The lowest layer of a quadcopter's body clamps four 5 mm thick arms from below and carries the tail. Datum: centre of the board stack, x to starboard, y to the nose. All points are mirrored to port.

- M3 screws pass up at (15.25, ±15.25), (35.1, 29.3), (31.7, -48.2), (10, 32), (10, -38) and, into tail posts, (12, -118).
- The arms run out at 22° ahead of the x axis and 47° behind it, through the bolts at x 35.1 and 31.7, and are 14 mm wide there.
- A video transmitter, 28 mm square, is centred at (0, -57), with M2 screws at 20 × 20 mm.
- Leads pass through near (0, -22).
- Each arm brings up to 2.4 N m at its outer bolt in flight and 13 N m in a knock. Full yaw twists the body by 2.2 N m between front and rear arms. A 3 mm laminate plate above the arms, with the same waist, shares this twist.
- Mass matters, and wires cross the outer edges.
- 3,000 a year.

Twist decides where this plate may be opened. Between the front and rear arms it narrows to a waist 31 mm wide, so I leave that whole and set the 8 × 13 mm lead window behind it, from y -16 to -29.

Phenolic laminate weighs half as much as alloy. At 2.5 mm thick I estimate 17 MPa at full yaw, with half the twist in this plate, and 51 MPa when an arm takes its knock, if half of that crosses the waist, or 101 MPa if all of it does. The laminate breaks at 100 MPa or more, but without bending first, so the knock is to be tested.

The plate is routed from sheet. Lugs 14 mm wide back the arms, and the tail is drawn in behind the transmitter and widens again round the two post screws. Four more 3.2 mm holes there take cable ties.

The outline has a 0.3 mm chamfer on both faces for the wires, and the M3 holes have the same lead-in, which helps when screws are started through several layers.

The part in CadQuery (millimetres):

```python
"""Bottom plate."""

import math
import cadquery as cq

M3_CLEAR = 3.2
M2_CLEAR = 2.2
BOTTOM_T = 2.5
EDGE = 0.3  # chamfer round the outline of every laminate plate, and lead-in of its bolt holes, on both faces
STACK = 30.5  # flight controller standard: 30.5 x 30.5, M3
FRONT_STACK, REAR_STACK = (STACK / 2, STACK / 2), (STACK / 2, -STACK / 2)
FRONT_POST = (10, 32)
REAR_POST = (10, -38)
TAIL_POST = (12, -118)
FRONT_MOTOR, FRONT_SWEEP, FRONT_FREE = (118.5, 63), 22, 82  # motor axis, angle from +x, length from that axis to the lug
REAR_MOTOR, REAR_SWEEP, REAR_FREE = (121, -144), -47, 123
LUG_W = 14
LUG_TIP_W = 6.5
LUG_BEVEL = 3.5
LUG_BOLT_BACK = 8
WAIST_X, WAIST_Y, THROAT_X = 15.5, 9.3, 13.5
FRONT_HIP_X, REAR_HIP_X, REAR_HIP_Y = 23.5, 20, -13.7  # the plates swell round the stack screws
ROOT_FRONT_Y = 37.5
ROOT_TOE_X, ROOT_CROOK_X = 11, 16.5
BELLY_WINDOW = [(4, -16, 3), (4, -29, 3)]  # for the leads, behind the waist, which takes the frame's twist
TAIL_CORNERS = [(THROAT_X, -54, 3), (17, -64, 2), (11.3, -70, 3), (11.3, -89, 3),
                (16.5, -95, 3), (16.5, -123, 4.5), (9, -123, 3), (0, -114.5, 10)]
TAIL_HOLES = [(6.3, -63), (6.3, -97)]  # for cable ties round the receiver and the antenna lead
VTX, VTX_Y = 20, -57  # video transmitter standard: 20 x 20, M2, for a board of up to 28 square


def along(origin, angle, u, v=0):
    """The point u along a direction and v to its left."""
    c, s = math.cos(math.radians(angle)), math.sin(math.radians(angle))
    return origin[0] + u * c - v * s, origin[1] + u * s + v * c


def edge_at_x(motor, sweep, v, x):
    """Where the line v to the left of an arm's axis crosses x."""
    x0, y0 = along(motor, sweep, 0, v)
    return x, y0 + (x - x0) * math.tan(math.radians(sweep))


def pairs(*points):
    """Starboard points, each with its twin to port."""
    return [(side * x, y) for x, y in points for side in (1, -1)]


def both_sides(half):
    """A symmetric outline from its starboard corners."""
    return half + [(-x, y, r) for x, y, r in reversed(half) if x]


def rounded(corners):
    """The closed outline through corners (x, y, radius)."""
    points = [cq.Vector(x, y, 0) for x, y, _ in corners]
    outline = cq.Workplane("XY")
    for i, (*_, r) in enumerate(corners):
        corner = points[i]
        back = (points[i - 1] - corner).normalized()
        ahead = (points[(i + 1) % len(points)] - corner).normalized()
        half_angle = back.getAngle(ahead) / 2
        setback = r / math.tan(half_angle)
        start, end = corner + back * setback, corner + ahead * setback
        middle = corner + (back + ahead).normalized() * (r / math.sin(half_angle) - r)
        outline = outline.lineTo(start.x, start.y) if i else outline.moveTo(start.x, start.y)
        outline = outline.threePointArc((middle.x, middle.y), (end.x, end.y))
    return outline.close()


def lug(motor, sweep, free):
    """Corners of a plate's lug, from its front edge round to its rear edge."""
    return [(*along(motor, sweep, -free - back, v), 2) for back, v in
            ((LUG_BEVEL, LUG_W / 2), (0, LUG_TIP_W / 2), (0, -LUG_TIP_W / 2), (LUG_BEVEL, -LUG_W / 2))]


FRONT_LUG_BOLT = along(FRONT_MOTOR, FRONT_SWEEP, -FRONT_FREE - LUG_BOLT_BACK)
REAR_LUG_BOLT = along(REAR_MOTOR, REAR_SWEEP, -REAR_FREE - LUG_BOLT_BACK)
NUT_SEATS = pairs(FRONT_LUG_BOLT, REAR_LUG_BOLT, FRONT_STACK, REAR_STACK)
FRONT_ROOT = [(ROOT_TOE_X, ROOT_FRONT_Y, 3), (*edge_at_x(FRONT_MOTOR, FRONT_SWEEP, LUG_W / 2, ROOT_CROOK_X), 4)]
FRONT_HIP = (*edge_at_x(FRONT_MOTOR, FRONT_SWEEP, -LUG_W / 2, FRONT_HIP_X), 4)
REAR_HIP = [(REAR_HIP_X, REAR_HIP_Y, 2), (*edge_at_x(REAR_MOTOR, REAR_SWEEP, LUG_W / 2, REAR_HIP_X), 3)]
CLAMP = [*lug(FRONT_MOTOR, FRONT_SWEEP, FRONT_FREE), FRONT_HIP, (WAIST_X, WAIST_Y, 3), (WAIST_X, -WAIST_Y, 2),
         *REAR_HIP, *lug(REAR_MOTOR, REAR_SWEEP, REAR_FREE)]


def bolt_holes(points, thickness):
    """M3 clearance holes with a lead-in at both mouths."""
    bore, mouth = M3_CLEAR / 2, M3_CLEAR / 2 + EDGE
    hole = (
        cq.Workplane("XZ")
        .polyline([(0, 0), (mouth, 0), (bore, EDGE), (bore, thickness - EDGE), (mouth, thickness), (0, thickness)])
        .close()
        .revolve(360, (0, 0, 0), (0, 1, 0))
        .val()
    )
    return cq.Workplane("XY").pushPoints(points).eachpoint(lambda place: hole.moved(place))


throat = (*edge_at_x(REAR_MOTOR, REAR_SWEEP, -LUG_W / 2, THROAT_X), 2)
vtx_holes = (
    cq.Workplane("XY", origin=(0, VTX_Y, 0))
    .rarray(VTX, VTX, 2, 2)
    .circle(M2_CLEAR / 2)
    .extrude(BOTTOM_T)
)
plate = (
    rounded(both_sides(FRONT_ROOT + CLAMP + [throat] + TAIL_CORNERS))
    .extrude(BOTTOM_T)
    .faces("|Z")
    .edges()
    .chamfer(EDGE)
    .cut(rounded(both_sides(BELLY_WINDOW)).extrude(BOTTOM_T))
    .cut(bolt_holes(NUT_SEATS + pairs(FRONT_POST, REAR_POST, TAIL_POST, *TAIL_HOLES), BOTTOM_T))
    .cut(vtx_holes)
)

result = plate
```
